- Edge ring of a track unit's side wall. A rubber lip on the moving belt seals against it.
- Datum: the unit's middle plane, and the line through its wheel centres, 460 apart. Outlines swell by 10 mm halfway between the wheels.
- Side plate: its edge has radius 84.9 round the wheels from 75 to 80 mm out, and 70.8 from 72 to 75.
- Belt: its inside runs at radius 96.25. The lip has an inner radius of 92 and starts 77.5 out. It must be bent outwards by about 1 mm.
- Frame ends at 72 out: M4 screws at x ±96, ±105 and ±114, and 4 mm dowels at x ±123, all at y ±82.
- Six M3 screws come through the plate at (±263, ±70.7) and (−307, ±10.9).
- Grit, water and constant rubbing. Four a year.

The ring has two jobs: to give the lip a smooth track, and to join the plate without a step. I mill it from aluminium plate as one closed loop, since a joint in it would cut the lip.

Its outer radius is 93 mm, which leaves 3.25 mm to the belt. The outer edge has a 2.5 mm bevel that starts at 77.5 out, right where the lip begins. The lip rides on this slope and is pushed outwards, so it seals by its own spring.

The visible face is 8 mm wide. Behind it a flange, 3 mm thick and 14 mm wide, tucks under the side plate. The frame screws clamp it between plate and frame, and the dowels enter it with 0.1 mm of play. Six M3 threads in the flange hold plate and rim together before the frame is closed. Three millimetres is six pitches, enough for that.

CAD program (CadQuery, mm):

```python
"""Rim."""

import math
import cadquery as cq

SLIP = 0.1
DOWEL = 4
METRIC = {
    2: (0.4, 2.4, 4.4, 3.8, 1.5),
    2.5: (0.45, 2.9, 5, 4.5, 2),
    3: (0.5, 3.4, 6.5, 5.5, 2.5),
    4: (0.7, 4.5, 8, 7, 3),
    5: (0.8, 5.5, 10, 8.5, 4),
    6: (1, 6.6, 11, 10, 5),
    8: (1.25, 9, 15, 13, 6),
}
CRAWLER_HALF = 80
HALF_BASE = 230  # from the point halfway between the wheels to each wheel
BULGE = 10  # of the outline, halfway between the wheels
PLATE_T = 8
PLATE_IN = CRAWLER_HALF - PLATE_T
RIM_R, RIM_WIDTH, RIM_BEVEL = 93, 8, 2.5
LAP_WIDTH, LAP_T = 14, 3  # the rim's flange behind the plate
RIM_SCREW_R, RIM_SCREW_ANGLE, TIP_SCREW_ANGLE = 78, 65, 8
SPACER_X, SPACER_Y, SPACER_SCREW_PITCH = 105, 82, 9  # of its middle screw
SPACER_DOWEL_X = 18


def sin(degrees):
    return math.sin(math.radians(degrees))


def cos(degrees):
    return math.cos(math.radians(degrees))


def corners(length, width, centre=(0, 0)):
    return [(centre[0] + x * length / 2, centre[1] + y * width / 2) for x in (-1, 1) for y in (-1, 1)]


SPACER_ROW = [(k * SPACER_SCREW_PITCH, 0) for k in (-1, 0, 1)]
SPACER_SCREWS = [(x + along, y) for x, y in corners(2 * SPACER_X, 2 * SPACER_Y) for along, _ in SPACER_ROW]
SPACER_DOWELS = corners(2 * (SPACER_X + SPACER_DOWEL_X), 2 * SPACER_Y)
RIM_SCREWS = corners(2 * (HALF_BASE + RIM_SCREW_R * cos(RIM_SCREW_ANGLE)), 2 * RIM_SCREW_R * sin(RIM_SCREW_ANGLE))
RIM_SCREWS += [(-HALF_BASE - RIM_SCREW_R * cos(TIP_SCREW_ANGLE), side * RIM_SCREW_R * sin(TIP_SCREW_ANGLE)) for side in (-1, 1)]


def drill(points, diameter, depth):
    return cq.Workplane(origin=(0, 0, PLATE_IN)).pushPoints(points).circle(diameter / 2).extrude(depth)


def hull(z, *discs):
    """The outline of a taut band round discs (x, y, radius), given anticlockwise."""
    touch = []
    for (x0, y0, r0), (x1, y1, r1) in zip(discs, discs[1:] + discs[:1]):
        touch.append(math.degrees(math.atan2(y1 - y0, x1 - x0) - math.acos((r0 - r1) / math.hypot(x1 - x0, y1 - y0))))
    outline = cq.Workplane(origin=(0, 0, z))
    for k, (x, y, r) in enumerate(discs):
        start, sweep = touch[k - 1], (touch[k] - touch[k - 1]) % 360
        arc = [(x + r * cos(start + share * sweep), y + r * sin(start + share * sweep)) for share in (0, 0.5, 1)]
        outline = outline.lineTo(*arc[0]) if k else outline.moveTo(*arc[0])
        outline = outline.threePointArc(arc[1], arc[2])
    return outline.close()


def oval(radius, z=0.0):
    """The crawler's outline at that radius about its wheels."""
    middle = (0, 0, radius + BULGE)
    return hull(z, (HALF_BASE, 0, radius), middle, (-HALF_BASE, 0, radius), middle)


rim = (
    oval(RIM_R, PLATE_IN)
    .extrude(PLATE_T)
    .faces(">Z")
    .edges()
    .chamfer(RIM_BEVEL)
    .cut(oval(RIM_R - RIM_WIDTH, PLATE_IN + LAP_T).extrude(PLATE_T))
    .cut(oval(RIM_R - RIM_WIDTH - LAP_WIDTH, PLATE_IN).extrude(LAP_T))
    .cut(drill(SPACER_SCREWS, METRIC[4][1], LAP_T))
    .cut(drill(SPACER_DOWELS, DOWEL + SLIP, LAP_T))
    .cut(drill(RIM_SCREWS, 3, LAP_T))
)

result = rim
```
